A crop-spraying drone stands on four leaning legs, which also carry its spray tank. Design one leg.

Distances run up the leg's axis from the point where it meets the skid's axis. The leg leans 19.5 degrees from upright.
- Foot: a joint for a 25 mm round member, with its stop at 21 mm and its mouth at 42 mm.
- Cross-tie joint: clamps round 25 mm, from 50 to 102 mm.
- Tank bracket: clamps round 25 mm, from 261 to 287 mm.
- On three of the legs, a small strap or lead clamp grips 25 mm between 363 and 393 mm.
- Top socket: 25.05 mm bore, from its mouth at 445.5 mm to its floor at 488.5 mm.
- Design load: 432 N upward at the skid, when the loaded craft lands on one foot.
- The drone works outdoors, is hosed down daily, and must stay light.
- 800 are needed a year.

Every neighbour clamps on a plain 25 mm round, so the leg can be a length of stock tube with no holes or machined seats. It runs from the foot's stop to the socket's floor: 488.5 - 21 = 467.5 mm.

The wall follows from the one-foot landing. The socket's mouth lies 445.5 x sin 19.5° = 149 mm inboard of the skid, so 432 N bends the leg there with 64 N m. A 1.5 mm wall has a section modulus of 614 mm³, which gives 105 MPa, and compression adds about 4 MPa. Aluminium 6061-T6 yields at 276 MPa. I count on no help from the cross tie.

The leg weighs about 0.14 kg. It is sawn from drawn tube and anodised against spray and wash water.

The part in FreeCAD (millimetres):

```python
"""Leg. z runs up its axis from the tube's lower end, which lies 21 mm up the leg from the skid's axis."""

import math
import FreeCAD as App
import Part
from FreeCAD import Vector

ARM_Z = 515
PLATE_T, PLATE_GAP = 2, 48
DECK_Z = ARM_Z - PLATE_GAP / 2
BELLY_Z = DECK_Z - PLATE_T
SKID_Z = 20
LEG_LEAN = 19.5
LEG_D = 25
LEG_WALL = 1.5
LEG_FOOT = 21
LEG_COS = math.cos(math.radians(LEG_LEAN))
LEG_TOP = (BELLY_Z - SKID_Z) / LEG_COS
SOCKET_FLOOR = 9

d = LEG_D
bore = LEG_D - 2 * LEG_WALL
length = LEG_TOP - SOCKET_FLOOR - LEG_FOOT

tube = Part.makeCylinder(d / 2, length)
result = tube.cut(Part.makeCylinder(bore / 2, length))

Part.show(result)
```
